- Running surface of a chain tensioner on a rover. The rollers of an 08B chain pass over it, and it pushes the chain's upper run down.
- Chain: pitch 12.7 mm, rollers 8.51 mm, 7.75 mm between the inner plates, which pass on either side of the part.
- It is clamped between a flat slide and a plastic shoe by two M6 screws, 26 mm apart.
- Datum: the line through those screws. At mid-length the rollers touch 24 mm below it. The shoe's edge ends 21 mm below.
- Peak chain pull is 2.2 kN, which can come on this run. Lubrication is poor and there is grit.
- Six a year.

Contact pressure decides the material. On an arc of 80 mm radius each roller presses with about 2,200 x 12.7 / 84 = 330 N, and on a 7.2 mm width that gives a little over 600 MPa. Mild steel would start to yield at about 390 MPa. So the rib is C45, hardened through to 40 HRC.

It is 7.2 mm thick, which leaves 0.55 mm between the chain's plates. It reaches 3 mm past the shoe; the plates stand only 1.65 mm beyond the rollers and so stay clear of the plastic.

The sides taper from the wide running arc to a 36 mm top, just enough round the two 6.6 mm holes. Corners have a 3 mm radius, so that rollers enter smoothly. I mill it from a block before hardening in oil, then blacken it.

CAD program (CadQuery, mm):

```python
"""Tensioner rib. The chain's rollers run on its hardened arc, at 640 MPa under the peak pull, and the plates pass on either side."""

import cadquery as cq


def row(count, pitch, centre=0):
    return [centre + (k - (count - 1) / 2) * pitch for k in range(count)]


CLEAR = {3: 3.4, 4: 4.5, 5: 5.5, 6: 6.6, 8: 9, 10: 11}  # ISO 273 medium
C08B_TOOTH = 7.2  # ISO 606
TENSIONER_SCREWS = row(2, 26)
TENSIONER_H = 48
TENSIONER_R = 80
RIB_HALF, RIB_NECK, RIB_TOP = 36, 18, 8  # a hardened rib behind the shoe


low = -TENSIONER_H / 2 - 2
arc = (
    cq.Workplane("XY")
    .center(0, TENSIONER_R - TENSIONER_H / 2)
    .circle(TENSIONER_R)
    .extrude(C08B_TOOTH)
)
rib = (
    cq.Workplane("XY")
    .polyline([(-RIB_HALF, low), (RIB_HALF, low), (RIB_NECK, RIB_TOP), (-RIB_NECK, RIB_TOP)])
    .close()
    .extrude(C08B_TOOTH)
    .intersect(arc)
    .edges("|Z")
    .fillet(3)
    .faces(">Z")
    .workplane(origin=(0, 0, 0))
    .pushPoints([(x, 0) for x in TENSIONER_SCREWS])
    .hole(CLEAR[6])
)

result = rib
```
